We need the rear shell of a toy kitten's head. The datum is the centre of the plane where it meets the face shell: there the head is 34.4 mm wide and reaches 19.2 mm up and 13.6 mm down.

The face has a 0.5 mm lip round its rim, and screw bosses at 12 mm either side, level with the datum. The neck rises through the head's underside to 10.7 mm below the datum, where it is 17.5 mm wide and reaches 7.7 mm behind the joint; it widens downward. A neck plate, 1.66 mm thick at its foot and slightly thinner upward, lies centred in the joint, with holes 4.4 mm either side and 7.7 mm below; the face's bosses there stop 0.8 mm short of the plane. Each ear has a tab, 4 × 1.6 mm, that crosses the joint 11.9 mm out and 14.6 mm up, leaning out 43°. Behind the wall the tab ends in a crossbar 7 mm wide, which holds the ear.

The shell carries a 20 mm speaker, centred 5.4 mm up, with the rear face of its rim 7.8 mm behind the plane. It must let the sound out. A hand may press on the head with 25 N, or pull an ear with 10 N. 200,000 a year.

Everything here can face along one direction, front to back, so this is a plain ABS injection moulding with a 1.4 mm wall.

Four screws come in from behind through 3.5 mm wells, each ending in a 1 mm floor. The two at the neck have bosses that stop 0.8 mm short of the joint, like the face's. That leaves 1.6 mm for a plate that is 1.66 mm at its foot, so the bosses' lower edges pinch it and the head can't rattle. The outer two bosses meet the face directly and keep the crown shut when an ear is pulled.

The ear tabs lie half in this shell, in notches with 0.05 mm of clearance. The rim has a rebate for the face's lip. The underside is cut out round the neck, with 0.08 mm of clearance.

The speaker drops into a 20.2 mm ring and rests on a step. Behind it are thirteen holes of 1.5 mm, 23 mm² in all.

CAD program (CadQuery, mm):

```python
"""Head back. The brief's datum lies at x = 0, y = HEAD_Y, z = HEAD_Z; +y points to the back of the head and +z up."""

import math
import cadquery as cq

SIDES = (1, -1)
WALL = 1.4
RIB = 1.0
DRAFT = 1.2
LIP = 0.5
REBATE_INSET = 0.68
CLEAR_D = 1.9
WELL_D, WELL_BOSS_D = 3.5, 5.3  # wells for the screw heads
HEAD_Y, HEAD_Z = 5.6, 47  # the shells part at HEAD_Y
HEAD_HALF, HEAD_UP, HEAD_DOWN = 17.2, 19.2, 13.6
HEAD_BACK = 15.8
HEAD_FULL, HEAD_BLUNT = 2.17, 2.45  # fullness seen from the front and from above; 2 is an ellipse
NECK_SCREWS = [(s * 4.4, 39.3) for s in SIDES]  # x, z
TEMPLE_SCREWS = [(s * 12, HEAD_Z) for s in SIDES]  # they keep the crown shut
EAR_LEAN = 43
EAR_ROOT = (11.9, 61.6)
EAR_STEM = 4
EAR_TAB = 1.6
SPEAKER_D = 20
SPEAKER_Y = 13.4
SPEAKER_Z = 52.4
CHEST_SEAM = 18.5
CHEST_ROWS = [(CHEST_SEAM, 13.9, -8.4, 24, 4, 4.6, 3.6), (26.5, 13.75, -8.2, 23.8, 4, 4.6, 3.5), (29, 13.2, -5.6, 19.7, 3.6, 4.8, 2.4), (32, 11.4, -5.2, 15.9, 5.4, 3.2, 1.9), (38.5, 7.4, -1.7, 11.8, 5.6, 2.6, 2)]
NECK_PLATE = (12.6, 1.6)


def at_y(y):
    """Sketch plane across y: (x, z), normal -y."""
    return cq.Plane.named("XZ", (0, y, 0))


def post(start, end, d, draft=DRAFT):
    """A round boss or core pin, d across at its end and wider toward its start."""
    start = cq.Vector(*start)
    way = cq.Vector(*end) - start
    if not draft:
        return cq.Solid.makeCylinder(d / 2, way.Length, start, way)
    grown = way.Length * math.tan(math.radians(draft))
    return cq.Solid.makeCone(d / 2 + grown, d / 2, way.Length, start, way)


def oval(depth, half, low, high, mid, n_low, n_high, start=1):
    """A full oval, widest at mid; it closes so many 32nds of a turn from its low end."""
    points = []
    for k in range(start, start + 32):
        c, s = math.sin(k * math.pi / 16), -math.cos(k * math.pi / 16)
        n, reach = (n_high, high - mid) if s > 0 else (n_low, mid - low)
        r = (abs(c) ** n + abs(s) ** n) ** (-1 / n)
        points.append(cq.Vector(half * r * c, mid + reach * r * s, depth))
    return cq.Wire.assembleEdges([cq.Edge.makeSpline(points, periodic=True, parameters=list(range(33)))])


def bezier(handles, steps=12):
    """Rows at even steps of the smooth curve that these rows pull."""
    n = len(handles) - 1
    weights = [[math.comb(n, k) * (i / steps) ** k * (1 - i / steps) ** (n - k) for k in range(n + 1)] for i in range(steps + 1)]
    return [[sum(w * v for w, v in zip(row, column)) for column in zip(*handles)] for row in weights]


def pulled(rows, inset=0):
    """Sections of a half body from its seam to its closed end. With an inset they give the room inside, which runs on past the seam."""
    way, handles = math.copysign(1, rows[1][0] - rows[0][0]), []
    for k, (depth, half, low, high, *rest) in enumerate(rows):
        a, b = rows[max(k - 1, 0)], rows[min(k + 1, len(rows) - 1)]
        tilt = math.atan2(a[1] - b[1] + max(b[2] - a[2], a[3] - b[3]), 2 * abs(b[0] - a[0]))
        side = inset * (math.cos(tilt) if k > 1 else 1)
        handles.append((depth - way * (inset * math.sin(tilt) if k else 1.2 * bool(inset)), half - side, low + side, high - side, *rest))
    return bezier(handles)


def skin(rows, plane=cq.Plane.XY(), start=1):
    return cq.Solid.makeLoft([oval(*row, start).moved(plane.location) for row in rows])


def head_form(inset=0):
    """The back of the head."""
    rows, past = [], 5 * bool(inset)
    for k in range(13):
        angle = math.radians((83 + past) * k / 12 - past)
        c, s = math.cos(angle), math.sin(angle)
        r = (c ** HEAD_BLUNT + abs(s) ** HEAD_BLUNT) ** (-1 / HEAD_BLUNT)
        size = r * c * (1 - 0.012 * r * s)
        depth = -(HEAD_BACK - inset) * r * s
        rows.append((depth, (HEAD_HALF - inset) * size, HEAD_Z - (HEAD_DOWN - inset) * size, HEAD_Z + (HEAD_UP - inset) * size, HEAD_Z, HEAD_FULL, HEAD_FULL))
    return skin(rows, at_y(HEAD_Y))


def head_rim(inset):
    rim = oval(0, HEAD_HALF - inset, HEAD_Z - HEAD_DOWN + inset, HEAD_Z + HEAD_UP - inset, HEAD_Z, HEAD_FULL, HEAD_FULL)
    return rim.moved(at_y(HEAD_Y).location)


def neck_opening():
    return skin(pulled(CHEST_ROWS, -0.08)[7:], start=17)


HEAD_SCREWS = [(x, z, NECK_PLATE[1] / 2) for x, z in NECK_SCREWS] + [(x, z, 0) for x, z in TEMPLE_SCREWS]  # x, z, and how far their bosses stop short of the seam


def ear_notch(s):
    return (
        cq.Workplane("XZ", origin=(s * EAR_ROOT[0], HEAD_Y, EAR_ROOT[1]))
        .transformed(rotate=(0, 0, -s * EAR_LEAN))
        .center(0, -1)
        .box(EAR_STEM + 0.1, 4, EAR_TAB + 0.1)
    )


inside = (
    cq.Workplane(obj=post((0, 24, SPEAKER_Z), (0, SPEAKER_Y - 1.5, SPEAKER_Z), SPEAKER_D + 2.2))  # seat for a 20 mm speaker
    .cut(post((0, SPEAKER_Y - 2, SPEAKER_Z), (0, SPEAKER_Y, SPEAKER_Z), SPEAKER_D + 0.2, 0))
    .cut(post((0, SPEAKER_Y - 2, SPEAKER_Z), (0, 25, SPEAKER_Z), SPEAKER_D - 1.5))
)
for x, z, short in HEAD_SCREWS:
    inside = inside.union(post((x, 24, z), (x, HEAD_Y + short, z), WELL_BOSS_D))
inside = inside.intersect(head_form(WALL / 2))

back = (
    cq.Workplane(obj=head_form())
    .cut(cq.Solid.extrudeLinear(head_rim(REBATE_INSET), [], cq.Vector(0, LIP + 0.1, 0)))
    .cut(head_form(WALL))
    .cut(neck_opening())
)
for s in SIDES:
    back = back.cut(ear_notch(s))
back = back.union(inside)
for x, z, short in HEAD_SCREWS:
    back = back.cut(post((x, 26, z), (x, HEAD_Y + short + RIB, z), WELL_D))

screw_holes = (
    cq.Workplane("XZ", origin=(0, HEAD_Y, 0))
    .pushPoints(NECK_SCREWS + TEMPLE_SCREWS)
    .circle(CLEAR_D / 2)
    .extrude(-3)
)
sound_holes = (
    cq.Workplane("XZ", origin=(0, SPEAKER_Y + 2, SPEAKER_Z))
    .circle(0.75)
    .polarArray(3, 0, 360, 6)
    .circle(0.75)
    .polarArray(5.2, 30, 360, 6)
    .circle(0.75)
    .extrude(-10)
)

result = back.cut(screw_holes).cut(sound_holes)
```
